- Locks a swinging side bracket of a therapy chair at set angles. The same disc must serve the right and the left bracket, which swing in mirrored directions.
- Datum: the pivot's axis and the disc's underside. At rest the bracket's arm points to 180°.
- The pivot doesn't turn. Its 25 mm end has two flats 14 apart, parallel to the arm at rest, enters 7 mm above the datum and has an M6 thread in its end.
- A spring plunger on the bracket points at the axis, 7.5 above the datum. Its hardened 5 mm pin reaches in to radius 39.5; its holder starts at radius 46.
- The bracket's arm is 20 wide and passes 5.5 below the disc.
- Wanted: 60° of forward swing in 15° steps, and a fixed stop 2° to the rear of rest.
- Load: 100 N m about the axis.
- 200 a year, indoors, in view.

One disc for both sides needs a symmetrical pattern: nine radial holes, every 15° from 120° to 240°. Each bracket uses the five on its own side.

The disc is turned from 6061-T6, 90 mm across and 12 thick, which leaves 1 mm to the plunger's holder. At 42 mm radius, 100 N m puts 2.4 kN on the pin. Over 5 × 5.5 mm that is 87 MPa, which the aluminium bears. The holes are 5.3 mm wide and 7 deep.

A milled pocket, 14.1 mm across the flats and 7 deep, keeps the disc from turning. A countersunk M6 screw holds it down through the 5 mm that remains.

For the rear stop, two 8 mm dowel holes are reamed right through at radius 32, about 28° to each side of the arm. One is used on each bracket. They pass 2 mm inside the radial holes' floors. The dowel is 28 mm long, lies flush with the disc's top and stands 16 mm out below.

The 100 N m sets the dowel's size. Below its rounded corner, the arm's side meets the dowel 29 mm from the axis and 8.5 mm under the disc, with 3.5 kN. In a seat 8 mm wide and 12 deep that peaks at 300 MPa, and 6061-T6 yields under a pin at about 390. A 6 mm dowel in a seat 8 deep would bring the peak to 740 MPa.

CAD program (build123d, mm):

```python
"""Index disc."""

from math import asin, cos, degrees, radians, sin
from build123d import *

Z = Vector(0, 0, 1)
UP = (Align.CENTER, Align.CENTER, Align.MIN)
CUT = Mode.SUBTRACT
SIDES = (-1, 1)
CLEAR = {3: 3.4, 4: 4.5, 5: 5.5, 6: 6.6, 8: 9, 10: 11}
GRIP = 0.02  # holes for m6 dowels are reamed so much under size
PIN_D = 25
PIN_COLLAR = 4
BUSH_L = 46
BRACKET = (20, 40, 2, 3)
DISC_R, DISC_T, DISC_STEP, DISC_FLATS, DISC_SOCKET = 45, 12, 15, 14, 7
DISC_HOLES = range(120, 241, DISC_STEP)
SWING_OUT = 2
SWING_STOP_R = 32
SWING_STOP_D = 8
PLUNGER_Z = 54


def facing(point, way=Z, x=None):
    return Plane(Vector(point), x_dir=x, z_dir=way).location


def spoke(angle):
    return Vector(cos(radians(angle)), sin(radians(angle)), 0)


def drill(points, way, d, depth, mouth=0):
    """Holes from points along way; mouth is the diameter of a 90 degree countersink."""
    with Locations(*[facing(p, way) for p in points]):
        Cylinder(d / 2, depth, align=UP, mode=CUT)
        if mouth:
            Cone(mouth / 2, d / 2, (mouth - d) / 2, align=UP, mode=CUT)


def ream(points, way, d, depth):
    """Holes in which dowels of diameter d sit tight."""
    drill(points, way, d - GRIP, depth)


def outline(points, plane=Plane.XY):
    """A polygon; a third number rounds that corner."""
    with BuildSketch(plane) as sketch:
        with BuildLine():
            Polyline(*[p[:2] for p in points], close=True)
        make_face()
        for p in points:
            if len(p) > 2:
                fillet(sketch.vertices().sort_by_distance((*p[:2], 0))[0], p[2])
    return sketch.sketch


def turned(profile):
    """Revolves a half section of (radius, z) about z."""
    with BuildPart() as part:
        revolve(outline(profile, Plane.XZ), Axis.Z)
    return part.part


def rounded(w, h, r, plane=Plane.XY):
    with BuildSketch(plane) as sketch:
        RectangleRounded(w, h, r)
    return sketch.sketch


DISC_Z = PIN_COLLAR + BUSH_L + 0.5
INDEX_DISC = [(0, 0), (DISC_R - 0.5, 0), (DISC_R, 0.5), (DISC_R, DISC_T - 1), (DISC_R - 1, DISC_T), (0, DISC_T)]


def disc_socket():
    return rounded(PIN_D + 3, DISC_FLATS + 0.1, 3.2)


SWING_STOP_TURN = SWING_OUT + degrees(asin((BRACKET[0] + SWING_STOP_D) / 2 / SWING_STOP_R)) + 0.1
SWING_STOPS = [spoke(180 + s * SWING_STOP_TURN) * SWING_STOP_R for s in SIDES]  # one for each side of the chair

with BuildPart() as part:
    add(turned(INDEX_DISC))
    extrude(disc_socket(), DISC_SOCKET, mode=CUT)
    drill([(0, 0, DISC_T)], -Z, CLEAR[6], DISC_T, 13.44)
    ream(SWING_STOPS, Z, SWING_STOP_D, DISC_T)  # right through, for the dowel needs the whole depth as its seat
    for out in map(spoke, DISC_HOLES):
        drill([out * DISC_R + Z * (PLUNGER_Z + PIN_COLLAR - DISC_Z)], -out, 5.3, 7)

result = part.part
```
